The rear half of a pump head holds the rotor and guides a block that presses the tube onto it. Datum: rotor axis (x, y) and the rear cover's joint, depth forward.

- Bearing 10 × 19 × 5, front face at depth 8. A 41 mm rotor plate runs at 8.5 to 11.5; the head's front joins at 11.5.
- The block rises 20 mm. Reaching in from the front are two ribs (outer flanks x ±40, y 2 to 33), four 7 mm bosses (x ±29.5, y 19 and 30) and a 7.95 mm shaft (y 42.5). Across the ends of each pair of bosses a steel slide, 10 × 21 × 1.5, is screwed on at depth 6.9 to 8.4; the two hold the block to this piece from behind.
- A 33 mm disc on that shaft, depth 1.3 to 8.3, turns and moves sideways, up to 10 mm toward −x. It pushes a 47 × 8 × 1.5 steel strip up with 120 N; underside y 69, adjustable −0.6/+0.3.
- Tubes up to 11.1 mm leave at both sides, at depth 20.8.
- Two M4 screws pass at (±31, −10).
- The head's front has two 9 mm pillars that enter this piece by 1.5 mm at (±20, −22), each with a 2.9 mm tapping screw through it. Three more such screws hold the rear cover, at (±29.5, 5) and (22, 62).
- Leaks must drain; ethanol wipes. 2,000 a year.

How hard the tube is squeezed depends on where the block runs relative to the rotor, so that relation comes first. I mould the piece in PPS-GF40, which is stiff and stands ethanol, and mill the bearing seat and the two rib slots afterwards in one set-up. The slots' outer flanks are 80.1 mm apart, which leaves each rib 0.05 mm.

A 3 mm front wall also carries slots for the bosses and the shaft, each with room for the rise and the adjustment. Behind it are the disc's recess and two end slots for the steel strip.

An M6 screw from the top sets the strip. At its lowest setting it still has 5.1 mm of thread in a solid block: 120 / (π × 6 × 5.1) = 1.2 MPa. Its hole needs the mould's only slide.

Two ears reach forward as the rear halves of V-notches that cradle the tube. Two 6 mm notches in the bottom wall let liquid out. Outer walls are 2.6 mm.

The model, in FreeCAD:

```python
"""Head back. Carries the rotor's rear bearing, the recess of the eccentric and the guide slots of the block.

The rotor's axis is x = y = 0. The rear cover's joint, depth 0 in the brief, lies at z = 12.5.
"""

import math

import FreeCAD as App
import Part
from FreeCAD import Vector

SHEET = 1.5
DRAFT, WALL, PLAY = 0.5, 2.6, 0.2
RUNNING = 0.05
HALF = 44
BOTTOM = -33
TOP = 77.5
SHOULDER = 56
CROWN = (28, 74.5)
REAR_SEAM = 12.5
SEAM = 24
NOSE = 60
BACK_WALL = SEAM - 3
TUBE_Z, NOTCH_Y, EAR_Y = 33.3, -10, -13.3
DRAINS, DRAIN = [(10, BOTTOM), (-10, BOTTOM)], (6, 3)  # let a split tube's liquid out
MOUNTS = [(31, -10), (-31, -10)]
TIES, COVER_SCREWS = [(20, -22), (-20, -22)], [(29.5, 5), (-29.5, 5), (22, 62)]
PILOT, BOSS = 2.6, 7  # for screws that form their thread
ROLLER_L = 17.5
PLATE_D = 41
PLATE_T = 3
H7 = 0.01
ROLLER_Z = SEAM + 0.5
PLATES = (SEAM - PLATE_T, ROLLER_Z + ROLLER_L + 0.5)
BEARING = (10, 19, 5)
BEARING_SEAT, SHOULDERS = BEARING[1] + H7, (PLATES[0] - 0.5, PLATES[1] + PLATE_T + 0.5)
CAM_Y = 42.5
THROW = 10
CAM_D = 33
CAM_BORE = 8
JOURNAL = CAM_BORE - RUNNING
GAP_Z, SETTING = 17.5, (0.6, 0.3)  # the gap screw sets the block so much lower or higher
SHOE, SHOE_LEDGE = (47, 8), 2  # steel between the eccentric and the gap screw
RIB_X = 40
RIB_Y = (2, 33)
RIB_SLOT = 3.6
GUIDE_X = 29.5
GUIDE_Y = (19, 30)
CHANNEL = (34.2, HALF - WALL)
LUG = 9


def pins(spots, d, root, tip, draft=DRAFT):
    """Round bosses or holes along z, d across at the root and narrower by the draft toward the tip."""
    high = abs(tip - root)
    along = Vector(0, 0, 1 if tip > root else -1)
    if draft:
        end = d / 2 - high * math.tan(math.radians(draft))
        return [Part.makeCone(d / 2, end, high, Vector(x, y, root), along) for x, y in spots]
    return [Part.makeCylinder(d / 2, high, Vector(x, y, root), along) for x, y in spots]


def holes(spots, d, start, end):
    return pins(spots, d, start, end, 0)


def block(x, y, root, tip, draft=DRAFT):
    """Rectangular block along z, from x[0] to x[1] and y[0] to y[1] at the root, narrower by the draft toward the tip."""
    sections = []
    for z, inset in ((root, 0), (tip, abs(tip - root) * math.tan(math.radians(draft)))):
        x0, x1, y0, y1 = x[0] + inset, x[1] - inset, y[0] + inset, y[1] - inset
        sections.append(Part.makePolygon([Vector(x0, y0, z), Vector(x1, y0, z), Vector(x1, y1, z),
                                          Vector(x0, y1, z), Vector(x0, y0, z)]))
    return Part.makeLoft(sections, True, True)


def slot(x, y, length, width):
    """Slot along y through the back wall, length between the middles of its ends."""
    r, low, high = width / 2, y - length / 2, y + length / 2
    a, b = Vector(x + r, low, BACK_WALL), Vector(x + r, high, BACK_WALL)
    c, d = Vector(x - r, high, BACK_WALL), Vector(x - r, low, BACK_WALL)
    wire = Part.Wire([
        Part.LineSegment(a, b).toShape(),
        Part.Arc(b, Vector(x, high + r, BACK_WALL), c).toShape(),
        Part.LineSegment(c, d).toShape(),
        Part.Arc(d, Vector(x, low - r, BACK_WALL), a).toShape(),
    ])
    return Part.Face(wire).extrude(Vector(0, 0, SEAM - BACK_WALL))


CENTRE = [(0, 0)]


def head_outline(z, inset=0):
    slope = math.atan2(HALF - CROWN[0], CROWN[1] - SHOULDER)  # direction that the slanted side faces
    rise = TOP - CROWN[1]
    arch = (CROWN[0] ** 2 + rise ** 2) / (2 * rise)  # radius of the top
    middle = TOP - arch
    reach = HALF * math.cos(slope) + (SHOULDER - middle) * math.sin(slope)
    lean = slope + math.acos((reach - 11) / (arch - 11))  # where the crown's rounding meets the top
    # centre, radius, start and end angle of each arc, counterclockwise
    arcs = [
        (HALF - 20, BOTTOM + 20, 20, -math.pi / 2, 0),
        (HALF - 11, SHOULDER - 11 * math.tan(slope / 2), 11, 0, slope),
        ((arch - 11) * math.cos(lean), middle + (arch - 11) * math.sin(lean), 11, slope, lean),
        (0, middle, arch, lean, math.pi - lean),
    ]
    arcs += [(-x, y, r, math.pi - end, math.pi - start) for x, y, r, start, end in reversed(arcs[:3])]
    points = []
    for x, y, r, start, end in arcs:
        points.append([Vector(x + (r - inset) * math.cos(a), y + (r - inset) * math.sin(a), z)
                       for a in (start, (start + end) / 2, end)])
    edges = []
    for i, arc in enumerate(points):
        following = points[(i + 1) % len(points)][0]
        edges.append(Part.Arc(*arc).toShape())
        if arc[2].distanceToPoint(following) > 1e-6:
            edges.append(Part.LineSegment(arc[2], following).toShape())
    return Part.Wire(edges)


def head(tip, inset=0):
    """The head's outline from the rear seam to the tip, narrower by the draft."""
    narrower = (tip - REAR_SEAM) * math.tan(math.radians(DRAFT))
    return Part.makeLoft([head_outline(REAR_SEAM, inset), head_outline(tip, inset + narrower)], True, True)


CAM_FLOOR, CAM_ROOF = CAM_Y + THROW - CAM_D / 2 - SETTING[0], CAM_Y + THROW + CAM_D / 2
RIB_SLOT_X, RIB_SLOT_Y = RIB_X + RUNNING - RIB_SLOT / 2, (RIB_Y[0] - 0.8, RIB_Y[1] + 2 * THROW + 0.8)  # between the middles of its ends


def drains(z):
    """Notches in the lower wall, from the seam at z forward."""
    return [block((x - DRAIN[0] / 2, x + DRAIN[0] / 2), (y - WALL - 1, y + WALL + 1), z, z + DRAIN[1], 3)
            for x, y in DRAINS]


gap_hole = 6
stock = 0

over_shoe = CAM_ROOF + SHEET + SETTING[1]

back = head(TUBE_Z)
# two ears stay, the rear halves of the V-notches
side = [(SEAM, 2 * BOTTOM), (NOSE, 2 * BOTTOM), (NOSE, 2 * TOP), (SEAM, 2 * TOP), (SEAM, -1.8), (26.3, -2.4), (27, -4),
        (TUBE_Z - 0.05, NOTCH_Y), (TUBE_Z - 0.05, EAR_Y + 0.1), (SEAM, EAR_Y - 0.1)]
profile = Part.makePolygon([Vector(-2 * HALF, y, z) for z, y in side + side[:1]])
back = back.cut(Part.Face(profile).extrude(Vector(4 * HALF, 0, 0)))
back = back.cut(block((-CHANNEL[1], CHANNEL[1]), (-TOP, TOP), TUBE_Z, SEAM))
back = back.cut(head(BACK_WALL, WALL))

bosses = pins(CENTRE, PLATE_D + 1 + 2 * WALL, BACK_WALL, SHOULDERS[0] - WALL)
bosses += pins(CENTRE, BEARING[1] + 2 * WALL, BACK_WALL, REAR_SEAM)
bosses += pins(MOUNTS, LUG, BACK_WALL, REAR_SEAM)
bosses += pins(TIES + COVER_SCREWS, BOSS, BACK_WALL, REAR_SEAM)

# slots for the shoe's ends
shoe_room = block((-SHOE[0] / 2 - PLAY, SHOE[0] / 2 + PLAY), (over_shoe - SHEET - sum(SETTING), over_shoe),
                  BACK_WALL, REAR_SEAM, -DRAFT)
for s in (-1, 1):
    x, y = s * (SHOE[0] / 2 - SHOE_LEDGE + WALL), CAM_ROOF + 0.3
    bosses.append(block((x - WALL, x + WALL), (y - 4.3, y + 4.3), BACK_WALL, REAR_SEAM).cut(shoe_room))
bosses.append(block((-5.5, 5.5), (over_shoe, TOP - 1), BACK_WALL, REAR_SEAM))
bosses.append(block((-1.5 * THROW, 1.5 * THROW), (CAM_FLOOR - WALL, CAM_FLOOR), BACK_WALL, REAR_SEAM))
bosses.append(block((-1, 1), (PLATE_D / 2 + 2, CAM_FLOOR - 1), BACK_WALL, REAR_SEAM))
back = back.multiFuse(bosses).removeSplitter()

cuts = pins(CENTRE, PLATE_D + 1, SEAM, SHOULDERS[0])
cuts += holes(CENTRE, BEARING_SEAT - 2 * stock, SHOULDERS[0], SHOULDERS[0] - BEARING[2])
cuts += holes(CENTRE, 16, REAR_SEAM, SEAM)
cuts += pins(MOUNTS, 4.6, REAR_SEAM, SEAM)
cuts += pins(TIES, PILOT, REAR_SEAM, SEAM)
cuts += holes(TIES, LUG + 0.1, SEAM, SEAM - 1.5)
cuts += pins(COVER_SCREWS, PILOT, REAR_SEAM, SEAM - 1.3)

travel = 2 * (THROW + SETTING[0])
for s in (-1, 1):
    cuts.append(slot(s * GUIDE_X, sum(GUIDE_Y) / 2 + THROW, GUIDE_Y[1] - GUIDE_Y[0] + travel, BOSS + 0.6))
    cuts.append(slot(s * RIB_SLOT_X, sum(RIB_SLOT_Y) / 2, RIB_SLOT_Y[1] - RIB_SLOT_Y[0], RIB_SLOT - stock))
cuts.append(slot(0, CAM_Y + THROW, travel, JOURNAL + 1))

cuts.append(Part.makeCylinder(gap_hole / 2, TOP - CAM_ROOF, Vector(0, CAM_ROOF, GAP_Z), Vector(0, 1, 0)))
cuts.append(Part.makeCylinder(4, 2, Vector(0, TOP - 1, GAP_Z), Vector(0, 1, 0)))
cuts += drains(REAR_SEAM)
for tool in cuts:
    back = back.cut(tool)

result = back.removeSplitter()
Part.show(result)
```
